Whenever no plug is in, a cable outlet must close itself against splashes, and the same cover holds a plug that is in. Sizes in mm from the outlet's axis and mouth plane.

- Mouth: 70 across, with a ring gap between 52 and 65.6 and, opposite the hinge, a round keyway 8 across, centred 32.6 off the axis.
- Hinge: 6 mm pin, 34 long, 43 off the axis and 9 behind the mouth. The housing's lugs fill 14.3 to either side of the middle.
- Sponge seal, 3 thick, to be squeezed to 2.2 on the mouth: a ring 60.8 to 68 across with a lobe of radius 5.2 at the keyway, where its hole has a lobe of radius 2.2.
- Spring: presses about 10 beyond the pin, 173 N mm when shut.
- The housing stops the opening at 110°, 8 to 11 beyond the pin.
- Plug's lug, on the hinge side: rises to 45 off the axis, its back 60.5 out from the mouth.
- A thumb may push 50 N at the free edge against the stop.

The thumb's push sizes this part. The free edge is a tab 48 mm from the axis, so 50 N bends the hinge arm's root, 84 mm away, with 4,200 N mm. A plain 2.3 mm plate, 34 mm wide, would see 140 MPa there. Seven ribs on the outer face, 7 mm high, bring it to about 22 MPa, which PA6 bears.

The plate is 72 mm across. Low rims on its underside locate the sponge, and the outer one follows the keyway's lobe. Two cheeks straddle the housing's lugs and hold the pin, whose knurled end bites in one of them. A tail beyond the pin takes the spring and meets the stop.

A hook, 3 mm wide, hangs from the underside near the tab. With the lid lying back at 90° on a plug, it drops 1 mm behind the lug, with about 0.8 mm to spare along the plug: 0.5 mm at the hook's root, and the rest from its draft. When the lid is shut the hook stands in the ring gap, with its outer 1 mm in the keyway. The lid is moulded, with two pins for the hinge holes.

The part in CadQuery (millimetres):

```python
"""Lid. Drawn shut."""

import cadquery as cq

DRAFT, PLAY = 0.6, 0.2
RIB = 1.5
KNURL = 0.2
KNURL_TIGHT = 0.05
KEYWAY_AT = 32.6
SKIN = 2.3
LID, LID_UNDER, LID_TAB, LID_TAB_HALF = 72, -2.2, 48, 13
LID_TAIL = 11
LID_RIBS, LID_RIB_HIGH = [5.2 * i for i in range(-3, 4)], 7
PLUG_LUG = 60.5  # from the mouth to the back of a seated plug's lug, IEC 60309-2
GASKET_OUTER, GASKET_INNER = (34, 5.2), (30.4, 2.2)  # radius of the ring, and of its bump round the keyway
PIVOT = (43, 9)
LID_PIN = 6
LID_PIN_LONG = 34
KNUCKLE_R = 5.5
KNUCKLE_Y = (11.5, 14.3)


def block(x, y, z, draft=DRAFT):
    """A rib, pad or pocket over three spans; it narrows by the draft from the first end of the z span to the second."""
    foot = cq.Plane(
        origin=(sum(x) / 2, sum(y) / 2, z[0]),
        xDir=(1, 0, 0),
        normal=(0, 0, 1 if z[1] > z[0] else -1),
    )
    return cq.Workplane(foot).rect(abs(x[1] - x[0]), abs(y[1] - y[0])).extrude(abs(z[1] - z[0]), taper=draft)


def about(middle, size):
    return middle - size / 2, middle + size / 2


def keyed(radius, key, height):
    """A disc with a bump round the keyway, standing on the lid's underside."""
    return (
        cq.Workplane("XY", origin=(0, 0, LID_UNDER))
        .circle(radius)
        .extrude(height)
        .moveTo(-KEYWAY_AT / 2, 0)
        .slot2D(KEYWAY_AT + 2 * key, 2 * key)
        .extrude(height)
    )


r, outer, cheek = LID / 2, LID_UNDER - SKIN, (KNUCKLE_Y[1] + PLAY, LID_PIN_LONG / 2)

lid = (
    cq.Workplane("XY", origin=(0, 0, LID_UNDER))
    .circle(r)
    .extrude(-SKIN)
    .polyline([(-LID_TAB, LID_TAB_HALF), (-LID_TAB, -LID_TAB_HALF), (-0.6 * r, -0.79 * r), (-0.6 * r, 0.79 * r)])
    .close()
    .extrude(-SKIN)
    .moveTo((PIVOT[0] + LID_TAIL) / 2, 0)
    .rect(PIVOT[0] + LID_TAIL, 2 * cheek[1])
    .extrude(-SKIN)
)
lid = lid.edges("|Z").edges("<X").fillet(5)
lid = lid.faces("<Z").edges().chamfer(0.7)

# the gasket lies between this rim and the ring
rim = keyed(r, GASKET_OUTER[1] + 1.8, 1.3).cut(keyed(*(v + PLAY for v in GASKET_OUTER), 1.3))
ring = (
    cq.Workplane("XY", origin=(0, 0, LID_UNDER))
    .circle(GASKET_INNER[0] - PLAY)
    .circle(GASKET_INNER[0] - SKIN)
    .extrude(2.8)
)
lid = lid.union(rim).union(ring)

# drops in 1 behind the plug's lug
lid = lid.union(
    block((-KEYWAY_AT - 1.2, PIVOT[0] - PIVOT[1] - PLUG_LUG - 0.5), about(0, 3), (LID_UNDER, 8), draft=2)
)

for y in (-6, 0, 6):  # a grid of ribs on the hinge arm
    lid = lid.union(block((r - 1, PIVOT[0] + 3), about(y, RIB), (LID_UNDER, LID_UNDER + 1.3)))
lid = lid.union(block(about(PIVOT[0] - 2, RIB), about(0, 2 * cheek[0] + 1), (LID_UNDER, LID_UNDER + 1.3)))

# ribs on the outer face carry a thumb's force to the stop
rib_outline = (
    cq.Workplane("XZ")
    .polyline([
        (5 - r, outer + 1),
        (PIVOT[0] + LID_TAIL - 1, outer + 1),
        (PIVOT[0], outer - LID_RIB_HIGH),
        (r - 12, outer - LID_RIB_HIGH),
        (5 - r, outer),
    ])
    .close()
    .extrude(r, both=True)
)
for y in LID_RIBS:
    rib = block((-r, PIVOT[0] + LID_TAIL), about(y, RIB), (outer + 1, outer - LID_RIB_HIGH))
    lid = lid.union(rib.intersect(rib_outline))

# hinge cheeks
cheeks = (
    cq.Workplane("XZ")
    .polyline([
        (r - 3, LID_UNDER),
        (PIVOT[0] + LID_TAIL, LID_UNDER),
        (PIVOT[0] + KNUCKLE_R, PIVOT[1] + 1),
        (PIVOT[0] - KNUCKLE_R, PIVOT[1] + 1),
        (r - 3, LID_UNDER + 1),
    ])
    .close()
    .extrude(cheek[1], both=True)
    .moveTo(*PIVOT)
    .circle(KNUCKLE_R)
    .extrude(cheek[1], both=True)
    .moveTo(*PIVOT)
    .circle((LID_PIN + KNURL - KNURL_TIGHT) / 2)
    .cutThruAll()
)
for side in (-1, 1):
    span = block(
        about(PIVOT[0], 3 * LID_TAIL),
        [side * y for y in cheek],
        (LID_UNDER, PIVOT[1] + KNUCKLE_R + 1),
    )
    lid = lid.union(cheeks.intersect(span))

result = lid
```
